Behind the buttons of a hanging hoist control, one plate holds 13 contact blocks and three interlock rockers. x runs from the stop button's axis along the centreline; heights count from the frame's boss faces, on which the plate's front lies.

- Frame: bosses with 2.4 mm pilots at x 0, 90 and 180, y ±30; side walls at y ±34. Between bosses, stay within y ±26. Height limit 8 mm, but 4 mm under the stop's 22 mm shank, and 0 within y ±6 from x 25 to 185, where button feet and rockers move.
- Blocks, behind: 9.8 mm thick, at x 0 and 5 mm either side of each button (x 30 to 180, pitch 30). Pilots 8.3 mm deep at y ±14.8; a 7 × 3 mm plunger passes forward through the plate.
- Rocker holders, in front: x 45, 105, 165, holes at y ±11. Each may push back with 200 N, and the interlock has 0.9 mm to spare.
- The stop's 14 mm latch foot, at height 8.2, must be halted after 5 mm.

230 V alongside, -25 to +40 °C. 30,000 a year.

Stiffness decides this plate. The rocker at x 45 pushes 200 N midway between bosses 90 mm apart: 200 × 90 / 4 = 4500 N mm. A bare plate, 50 × 2.5 mm, would see 86 MPa. A rim 6 mm high makes the section nearly seven times stiffer and brings the stress to about 70 MPa, at the rim's top. That still calls for glass-filled nylon, in a flame-retardant grade because of the 230 V. In moist nylon, at about 5000 MPa, the rimmed section of 430 mm⁴ sags 200 × 90³ / (48 × 5000 × 430) = 1.4 mm, more than the 0.9 mm to spare. But the blocks sink with the rocker: the two whose contacts must not close together, at x 35 and 65, follow it by 93% and 75%, so the interlock loses at most a quarter of the sag, 0.35 mm. This leaves out the plate's give across its width, so what the sag takes from the 0.9 mm is still to be tested, with both buttons pressed.

Six ears reach out to the frame's bosses, so the plate itself can stay narrow.

The plungers pass through windows with 0.4 mm of clearance all round. At the block screws the plate is recessed to 1.8 mm, so a 9.5 mm screw reaches 7.7 mm into the 8.3 mm pilot. The rocker screws need depth too, so their 6.2 mm bosses hang into the 10.2 mm gaps between blocks.

Two pads 3.2 mm high halt the latch foot and spare the block its blow.

Everything points along one direction, so it is injection moulded with a straight pull.

The part in build123d (millimetres):

```python
"""Carrier. x counts from the middle of the housing, so the stop's axis is at x = -76; the plate's front is at z = 0."""

from build123d import *

WIDTH = 78
BAND_INSET = 5
FLOOR = 20.3
PITCH, STOP_X = 30, -76
STATIONS = [STOP_X + PITCH * i for i in range(7)]
BUTTONS = STATIONS[1:]
LEGEND_T = 1.2
HEAD_Z = FLOOR + LEGEND_T
STROKE = 5
STEM_END = -13.5
FREE_PLAY = 0.2
LATCH_R = 7
LATCH_END = STEM_END + FREE_PLAY
CARRIER_L, CARRIER_W, CARRIER_T, CARRIER_RIM, EAR_Y = 210, 50, 2.5, 6, 30
CARRIER_SCREWS = [(x, y) for x in STATIONS[::3] for y in (-EAR_Y, EAR_Y)]
SMALL_HOLE = 3.2
SMALL_PILOT = 2.4
SMALL_BOSS = 6.2
SMALL_DEPTH = 8.3
SMALL_GRIP = 1.8
ROCKERS = [x + PITCH / 2 for x in BUTTONS[::2]]
HOLDER_SCREWS = (-11, 11)
BLOCK_PITCH = 10
NO_X = [x + BLOCK_PITCH / 2 for x in BUTTONS]
NC_X = [x - BLOCK_PITCH / 2 for x in BUTTONS] + [STOP_X]
BLOCKS = NO_X + NC_X
PLUNGER_T = 7
NOSE_W = 3
SCREW_Y = 14.8
CUT = Mode.SUBTRACT
UP, DOWN = (Align.CENTER, Align.CENTER, Align.MIN), (Align.CENTER, Align.CENTER, Align.MAX)

middle = Pos(STATIONS[3], 0)
with BuildPart() as carrier:
    with BuildSketch():
        with Locations(middle):
            RectangleRounded(CARRIER_L, CARRIER_W, 4)
        with Locations([(x, 0) for x in STATIONS[::3]]):
            SlotOverall(WIDTH - 2 * BAND_INSET - 1, 2 * SMALL_BOSS, rotation=90)
        with Locations(CARRIER_SCREWS):
            Circle(SMALL_HOLE / 2, mode=CUT)
        with Locations([(x, 0) for x in BLOCKS]):
            Rectangle(PLUNGER_T + 0.8, NOSE_W + 0.8, mode=CUT)
    extrude(amount=-CARRIER_T)
    with Locations([(x, y) for x in BLOCKS for y in (-SCREW_Y, SCREW_Y)]):
        CounterBoreHole(SMALL_HOLE / 2, SMALL_BOSS / 2, CARRIER_T - SMALL_GRIP)
    for inset, taper, mode in ((0.5, 1, Mode.ADD), (2.3, -1, CUT)):  # stiffening rim
        with BuildSketch(middle):
            RectangleRounded(CARRIER_L - 2 * inset, CARRIER_W - 2 * inset, 4 - inset)
        extrude(amount=CARRIER_RIM, taper=taper, mode=mode)
    with Locations((STOP_X, -LATCH_R + 2), (STOP_X, LATCH_R - 2)):  # the latch carrier lands here, and spares the block its blow
        Cone(1.7, 1.6, HEAD_Z + LATCH_END - STROKE, align=UP)
    with Locations([(x, y) for x in ROCKERS for y in HOLDER_SCREWS]):
        Cone(SMALL_BOSS / 2 - 0.1, SMALL_BOSS / 2, SMALL_DEPTH, align=DOWN)
        Hole(SMALL_PILOT / 2)

result = carrier.part
```
